Body of a five-finger robot hand that holds 3 kg. 40 a year.

Datum: tool face, z toward the fingers, back of the hand +y.

- Wrist adapter: 52 mm across up to z = 12, then a spigot 41.8 × 10 mm; four radial M3 threads at z = 17.
- Knuckle frame: a bed 66 × 3.7 mm, top at y = −3.9, from z = 54.3 to 122. Under it slide the 5 mm heads of eight guide screws, down to y = −9.9, from x = ±9 and ±27, z = 80 and 90, with 2.5 mm of travel toward the wrist. Frame screws at x = ±18, z = 92; back cover screws at x = 0, z = 76 and 108.
- Thumb: swings 65° on a 4 × 32 mm pin at (−16, −10); its hub fills z = 32 to 50.3.
- Thumb actuator: 12 × 12 × 32 mm along x from −3.4, centred at y = −2.6, z = 47.9. It pushes with up to 150 N at its own height. An M2 screw holds it from the front, at x = 20.6 and the same height.
- A 2 mm grip pad, 64 × 57, lies on the front.

The pockets face in several directions and the outside is a hand's shape, so it is printed in PA12. Only the thumb's pin hole needs accuracy. It prints small and is then drilled and reamed in a jig, 33 mm deep from the wrist side.

The outside grows from a 52 mm round cuff, flush with the adapter, to 76 × 32 mm at the knuckles. The cuff slips over the spigot with 0.2 mm all round and is held by four countersunk screws.

From z = 62 up the front is flat at y = −13. That leaves 5.4 mm under the frame's bed, and 2.6 mm under the slots for the sliding screw heads, where the pad covers it.

The thumb's pin is held on both sides of the hub. The upper seat takes about 124 N of the actuator's 150 on 3.1 × 4 mm, or 10 MPa, which nylon bears. The back is left open from z = 30, so the finger actuators and the one that swings the thumb go in from there.

The model, in FreeCAD:

```python
"""Palm."""

import math
import FreeCAD as App
import Part
from FreeCAD import Vector

CLEAR = {2: 2.4, 2.5: 2.9, 3: 3.4, 4: 4.5, 5: 5.5, 6: 6.6, 8: 9}  # ISO 273 medium
SINK = 2.24  # ISO 10642: a countersunk head is so many diameters across


def polar(r, angle, z=0):
    return Vector(r * math.cos(math.radians(angle)), r * math.sin(math.radians(angle)), z)


def around(count, start=0):
    return [start + k * 360 / count for k in range(count)]


def even(rows, count):
    """Rows at even steps, on curves that pass through the given ones and never overshoot them."""
    steps = [b[0] - a[0] for a, b in zip(rows, rows[1:])]
    rates = [[(v - u) / h for u, v in zip(a, b)] for a, b, h in zip(rows, rows[1:], steps)]
    slopes = [rates[0], *([2 * p * q / (p + q) if p * q > 0 else 0 for p, q in zip(a, b)] for a, b in zip(rates, rates[1:])), rates[-1]]
    out = []
    for i in range(count):
        s, k = i * sum(steps) / (count - 1), 0
        while k < len(steps) - 1 and s > steps[k]:
            s, k = s - steps[k], k + 1
        t, h = s / steps[k], steps[k]
        out.append([(1 + 2 * t) * (1 - t) ** 2 * a + t * (1 - t) ** 2 * h * p + t * t * (3 - 2 * t) * b + t * t * (t - 1) * h * q for a, b, p, q in zip(rows[k], rows[k + 1], slopes[k], slopes[k + 1])])
    return out


def section(z, x0, x1, half, n):
    """The outline across the palm at z: x0 to x1, and half to each side. n: 2 an ellipse, 3 full, 5 nearly square."""
    points = []
    for way in (polar(1, angle) for angle in around(24, 90)):
        way = way * (1 / (abs(way.x) ** n + abs(way.y) ** n) ** (1 / n))
        points.append(Vector((x0 + x1) / 2 + way.x * (x1 - x0) / 2, way.y * half, z))
    curve = Part.BSplineCurve()
    curve.interpolate(Points=points, PeriodicFlag=True, Parameters=[float(k) for k in range(25)])
    return Part.Wire([curve.toShape()])


def hole(at, way, d, depth):
    """A drilled hole that goes in against way, which points outward."""
    return Part.makeCylinder(d / 2, depth + 0.5, at + way * 0.5, way * -1)


ADAPTER_D, ADAPTER_T, SPIGOT_D, SPIGOT_L = 52, 12, 42, 10
CUFF_AT, CUFF_Z = around(4), ADAPTER_T + 5
PALM_END = 122
BED_Y = -3.9
PAD_Y = -13
BACK_Z = 30
PALM_ROWS = [(ADAPTER_T, -26, 26, 26, 2), (24, -27, 27, 25, 2.1), (42, -34, 34, 20.5, 2.7), (62, -37.5, 37.5, 18, 3.2), (92, -38, 38, 17, 3.6), (PALM_END, -38, 38, 16, 4)]
KNUCKLE_Z = 135
FINGER_X = (-27, -9, 9, 27)
FLEX = 85
CRANK = 7
CRANK_PIN = (CRANK * math.cos(math.radians(FLEX / 2)), -CRANK * math.sin(math.radians(FLEX / 2)))
CASE_W = 12
LONG_CASE = 50
SHORT_CASE = 32
CASE_HOLES = (0, 10)
CASE_Z = PALM_END - KNUCKLE_Z  # the case's face, from the knuckle
FORK_Z = CRANK_PIN[1] - CASE_Z
SWING_AT, SWING, SWING_CRANK, SWING_PIN, SWING_PIN_L = (-16, -10), (-47, 18), 8, 4, 32
HUB_Z = (32, 42, 46, 50.3)
SWING_HALF = (SWING[1] - SWING[0]) / 2
SWING_REACH = SWING_CRANK * math.sin(math.radians(SWING_HALF))
SWING_CASE = Vector(SWING_AT[0] + SWING_REACH + FORK_Z, SWING_AT[1] + 7.4, HUB_Z[2] + 1.9)
BACK_SCREWS = (76, 108)
FRAME_SCREW_Z = 92
GIVE = 2.5
GIVE_FITTED = 13.2
SLIDE_SCREW = {"length": 4, "head": 5, "head_t": 2}
BED_W = 66
BED_T = SLIDE_SCREW["length"] - 0.3
RIB_T = 4.5
GRIP = 6
GIVE_Z = PALM_END - LONG_CASE - GIVE_FITTED
BED_Z, WALL_X = GIVE_Z - RIB_T, [(a + b) / 2 for a, b in zip(FINGER_X, FINGER_X[1:])]
SCREW_WELL = 4.6


def palm_skin():
    return Part.makeLoft([section(*row) for row in even(PALM_ROWS, 14)], True, False, False, 8)


def swing_screw():
    """Under the head of the screw that holds the actuator of the thumb's swing."""
    return SWING_CASE + Vector(SHORT_CASE - 8, -CASE_W / 2 - GRIP, 0)


def slide_slots(d, y, depth):
    """They run back from the screws that guide the actuators by as much as the actuators give."""
    slots = []
    r = (d + 0.3) / 2
    for x in FINGER_X:
        for k in CASE_HOLES:
            middle = PALM_END - LONG_CASE + k + 8 - GIVE / 2 + 0.15
            low, high = middle - GIVE / 2, middle + GIVE / 2
            a, b = Vector(x - r, y, low), Vector(x - r, y, high)
            c, e = Vector(x + r, y, high), Vector(x + r, y, low)
            wire = Part.Wire([
                Part.LineSegment(a, b).toShape(),
                Part.Arc(b, Vector(x, y, high + r), c).toShape(),
                Part.LineSegment(c, e).toShape(),
                Part.Arc(e, Vector(x, y, low - r), a).toShape(),
            ])
            slots.append(Part.Face(wire).extrude(Vector(0, -depth, 0)))
    return slots


def back_screws():
    return [Vector(0, BED_Y - GRIP, z) for z in BACK_SCREWS]


def frame_screws():
    return [Vector(x, BED_Y - GRIP, FRAME_SCREW_Z) for x in WALL_X[::2]]


palm = palm_skin()
# the back is a cover
palm = palm.cut(Part.makeBox(90, 40, 100, Vector(-45, BED_Y, BACK_Z)))
palm = palm.cut(Part.makeBox(90, 20, 70, Vector(-45, PAD_Y - 20, 62)))
palm = palm.cut(Part.makeBox(BED_W + 0.6, BED_T, 70, Vector(-(BED_W + 0.6) / 2, BED_Y - BED_T, BED_Z - 0.3)))
palm = palm.cut(Part.makeCylinder(SPIGOT_D / 2 + 0.1, SPIGOT_L, Vector(0, 0, ADAPTER_T)))
palm = palm.cut(Part.makeBox(SHORT_CASE + 0.4, 20, CASE_W + 0.4, SWING_CASE + Vector(-0.2, -CASE_W / 2, -(CASE_W + 0.4) / 2)))

# room for the thumb to swing
corners = [(12.8, 14), (-30, 14), (-30, -30), (20, -30), (12.8, -6), (12.8, 14)]
room = Part.Face(Part.makePolygon([Vector(SWING_AT[0] + x, SWING_AT[1] + y, HUB_Z[0] - 0.2) for x, y in corners]))
palm = palm.cut(room.extrude(Vector(0, 0, HUB_Z[3] - HUB_Z[0] + 0.4)))

for slot in slide_slots(SLIDE_SCREW["head"] + 0.7, BED_Y, SLIDE_SCREW["length"] + SLIDE_SCREW["head_t"] + 0.5):
    palm = palm.cut(slot)

front = Vector(0, -1, 0)
for at in [*back_screws(), *frame_screws(), swing_screw()]:
    screw = hole(at, front, CLEAR[2], GRIP)
    well = hole(at + front * 12, front, SCREW_WELL, 12)
    palm = palm.cut(screw.fuse(well))

sink = SINK * 3 + 0.4
for angle in CUFF_AT:
    at, way = polar(ADAPTER_D / 2, angle, CUFF_Z), polar(1, angle)
    head = Part.makeCylinder(sink / 2, 0.5, at, way)
    cone = Part.makeCone(sink / 2, CLEAR[3] / 2, (sink - CLEAR[3]) / 2, at, way * -1)
    palm = palm.cut(hole(at, way, CLEAR[3], 6).multiFuse([head, cone]))

pin = hole(Vector(*SWING_AT, ADAPTER_T + SPIGOT_L), Vector(0, 0, -1), SWING_PIN, SWING_PIN_L + 1)
tip = Part.makeCone(SWING_PIN / 2, 0, 0.6 * SWING_PIN / 2, Vector(*SWING_AT, ADAPTER_T + SPIGOT_L + SWING_PIN_L + 1))
palm = palm.cut(pin.fuse(tip))

for angle in CUFF_AT[::2]:
    palm = palm.cut(hole(polar(ADAPTER_D / 2 + 3, angle, CUFF_Z), polar(1, angle), SINK * 3 + 0.5, 2.8))

result = palm.removeSplitter()
Part.show(result)
```
